Wanted: the top shell of a robot's forearm, 20,000 a year. The datum is the elbow axis at table height. The upper arm's round end, 60 mm across and from z = 71 to 98, turns through 165 degrees against this shell. A lower shell shares its outline: a crank from the elbow, a bar between y = -60 and -19, and a 29 mm radius about (197, -47), past which the cap's oval, 0.3 mm larger all round, stands out by 7 mm. They meet at z = 76, but within 41 mm of the elbow the lower shell's top drops to z = 70. Its lip is 1.5 mm high, 1.06 mm inside the outline. Screws of 2.9 x 13 come from below at (38, -41) and (157, -40), past a beam whose cups end at z = 77.5; its rim, over 4 mm inside the outline, rises to z = 85. Leads inside reach z = 95. A plunger at (218, -39) rises to z = 103.5 under a glued cap, 39.5 x 26.5 mm, long along the forearm and with its middle at (211.5, -39), which sits at z = 101 on a spigot of 35.3 x 22.3 mm, 2 deep. Children touch all of it.

The shell must hug a turning joint at one end and carry a cap at the other. It is moulded in ABS with 2 mm walls and its roof at z = 98, which leaves 1 mm over the leads.

At the elbow it is hollowed to a radius of about 31.2 mm at the seam, so a gap of 1.2 mm there, wider toward the roof, follows the upper arm's end through the whole turn. Only at full fold does one horn come closer, to 0.8 mm, where the upper arm's side curves into its round end. Two rounded horns embrace that end. Here the seam steps down to z = 70, and the step leans 3 degrees so that the mould's halves can shut on it.

Over the plunger an oval column rises to z = 101, open at the top. Its opening takes the cap's spigot with about 0.1 mm of play, and a 2 mm fillet blends it into the roof. Two bosses reach down to z = 77.5 for the screws. A rebate 1.6 mm deep takes the lower shell's lip away from the elbow. The upper edge is rounded 4 mm.

CAD program (build123d, mm):

```python
"""Forearm cover."""

import functools
import math
from build123d import *

WRIST = (197, -47)  # middle of the forearm's round end, along and across the forearm
NOZZLE = 22.5  # from there to the plunger's axis
PICKER_TURN = 21
COVER = 2
DRAFT, LEAST_DRAFT = 1, 0.6
SHUT_OFF = 3  # draft of an opening's edge, where the halves of the mould shut on each other
PILOT = 2.3
BOSS = 6
ARM_Z = (71, 98)
SEAM = 76
EDGE = 4
ELBOW_R = 30
ELBOW_GAP = 1.3
SEAT_Z = (49, 70)
RAMP = [(40, SEAT_Z[0], 40), (80, ARM_Z[0], -40)]  # corners and radii of the lower shell's rising underside
WRIST_R = 29
HORNS, HORN_STEP = [(30.4, -18.9, 4.5), (-0.2, -35.9, 4.5)], 41
CRANK_OUT, CRANK_IN, WRIST_BLEND = (27.9, -35, 25), (43.9, -5, -14), (167.5, -66, -6)
CAP, CAP_Z, CAP_BLEND = (39.5, 26.5), (101, 105.5), 2
FORE_SCREWS = [(38, -41), (157, -40)]
CUP_Z = (73.8, 75.5, 77.5)  # under the screw's head, under the beam's cup, on top of it


def polar(r, angle, about=(0, 0)):
    return about[0] + r * math.cos(math.radians(angle)), about[1] + r * math.sin(math.radians(angle))


def wraps(circles):
    """A band laid anticlockwise round circles (x, y, r), hollow where r < 0: the directions of its outward normal as it meets and leaves each."""
    normals = []
    for (x0, y0, r0), (x1, y1, r1) in zip(circles, circles[1:] + circles[:1]):
        normals.append(math.degrees(math.atan2(y1 - y0, x1 - x0) - math.acos((r0 - r1) / math.hypot(x1 - x0, y1 - y0))))
    return [(a, a + ((b - a) % 360 if r > 0 else -((a - b) % 360))) for (_, _, r), a, b in zip(circles, normals[-1:] + normals, normals)]


def contour(circles, inset=0):
    """The face inside that band, with its edge moved in by inset."""
    arcs = [[polar(r - inset, t, (x, y)) for t in (a, (a + b) / 2, b)] for (x, y, r), (a, b) in zip(circles, wraps(circles))]
    edges = [e for arc, after in zip(arcs, arcs[1:] + arcs[:1]) for e in (Edge.make_three_point_arc(*arc), Edge.make_line(arc[2], after[0]))]
    return Face(Wire(edges))


def stadium(a, b, r):
    return contour([(*a, r), (*b, r)])


def polygon(*points):
    return Face(Wire.make_polygon(points))


def prism(face, z0, z1, slope=DRAFT, edge=0):
    """The face raised or sunk from z0 to z1, narrowing by its draft; edge rounds the far end."""
    with BuildPart() as part:
        extrude(face if face.normal_at().Z > 0 else -face, amount=abs(z1 - z0), dir=(0, 0, 1), taper=slope)
        if edge:
            fillet(part.faces().sort_by(Axis.Z)[-1].edges(), edge)
    return Pos(0, 0, z0) * (part.solid() if z1 > z0 else part.solid().mirror(Plane.XY))


def turned(*points):
    """A section (radius, z), revolved about z."""
    return Solid.revolve(polygon(*[(r, 0, z) for r, z in points]), 360, Axis.Z)


def peg(d, z0, z1, slope=LEAST_DRAFT):
    """A boss or core pin of diameter d at its tip z1, thicker by its draft at its root z0."""
    return turned((0, z0), (d / 2 + abs(z1 - z0) * math.tan(math.radians(slope)), z0), (d / 2, z1), (0, z1))


def rod(d, z0, z1):
    return peg(d, z0, z1, 0)


def pilot_hole(d, mouth, end):
    """For a screw that forms its thread; it narrows from d at its mouth."""
    return peg(d - 2 * abs(end - mouth) * math.tan(math.radians(LEAST_DRAFT)), mouth, end)


def block(x0, x1, y0, y1, z0, z1):
    return Solid.make_box(x1 - x0, y1 - y0, z1 - z0, Plane((x0, y0, z0)))


def fore_plan(seat, inset=0):
    """The forearm's outline: with the round seat under the elbow, or, higher up, hollowed round the upper arm's end."""
    elbow = [(0, 0, ELBOW_R)] if seat else [HORNS[0], (0, 0, -ELBOW_R - ELBOW_GAP + 0.1), HORNS[1]]
    return contour([*elbow, CRANK_OUT, WRIST_BLEND, (*WRIST, WRIST_R), CRANK_IN], inset)


def cap_plan(inset=0):
    x, y = polar(NOZZLE, PICKER_TURN, WRIST)
    return stadium((x - CAP[0] + CAP[1], y), (x, y), CAP[1] / 2 - inset)


def under_ramp(lift):
    """All that lies below the forearm's underside, raised by lift."""
    (x0, z0, r0), (x1, z1, r1) = RAMP
    shift = math.tan(math.atan2(z1 - z0, x1 - x0) / 2)
    side = contour([(-80, 0, 5), (300, 0, 5), (300, z1 + lift - 5, 5), (x1 - r1 * shift, z1 + r1, lift - r1), (x0 - r0 * shift, z0 + r0, lift - r0), (-80, z0 + lift - 5, 5)])
    return Solid.extrude(Plane.XZ.offset(-80) * side, (0, -200, 0))


@functools.cache
def fore_body(top, inset=0):
    with BuildPart() as body:
        if top:
            add(prism(fore_plan(False, inset - 0.1), SEAT_Z[1] + 0.1, ARM_Z[1] - inset, DRAFT, EDGE - inset))
            add(prism(cap_plan(inset - 0.3), SEAM - 1, CAP_Z[0] + bool(inset), LEAST_DRAFT))
            if not inset:
                fillet([edge for edge in body.edges(Select.NEW) if edge.center().Z > SEAM], CAP_BLEND)
        else:
            add(prism(fore_plan(True, inset), SEAM, SEAT_Z[0] - 1))
            add(under_ramp(inset), mode=Mode.SUBTRACT)
            fillet(body.faces().filter_by(lambda f: f.normal_at().Z < -0.5).edges().filter_by(lambda e: abs((e % 0.5).Y) < 0.9999 or e.length < 5), EDGE - inset)
            add(prism(cap_plan(inset - 0.3), SEAM, ARM_Z[0] + inset, DRAFT, 3 - inset))
    return body.part


def cover_boss():
    return peg(BOSS, ARM_Z[1] - 1, CUP_Z[2]) - pilot_hole(PILOT, CUP_Z[2], ARM_Z[1] - COVER - 0.5)


def seam_band(inset, z0, z1):
    return prism(fore_plan(False, inset), z0, z1, 0) + prism(cap_plan(inset - 0.3), z0, z1, 0)


def horn_step(top, gap=0):
    """Inside this cone the forearm's seam steps down to the elbow's seat."""
    return peg(2 * (HORN_STEP + gap), top, SEAT_Z[1], SHUT_OFF)


with BuildPart() as cover:
    add(fore_body(True))
    add(fore_body(True, COVER), mode=Mode.SUBTRACT)
    add(block(-50, 300, -100, 50, SEAT_Z[0], SEAM) - horn_step(SEAM + 1), mode=Mode.SUBTRACT)
    add(seam_band(0.98, SEAM, SEAM + 1.6) - rod(2 * HORN_STEP + 2.5, SEAM - 1, SEAM + 2), mode=Mode.SUBTRACT)
    with Locations(*FORE_SCREWS):
        add(cover_boss())

result = cover.part
```
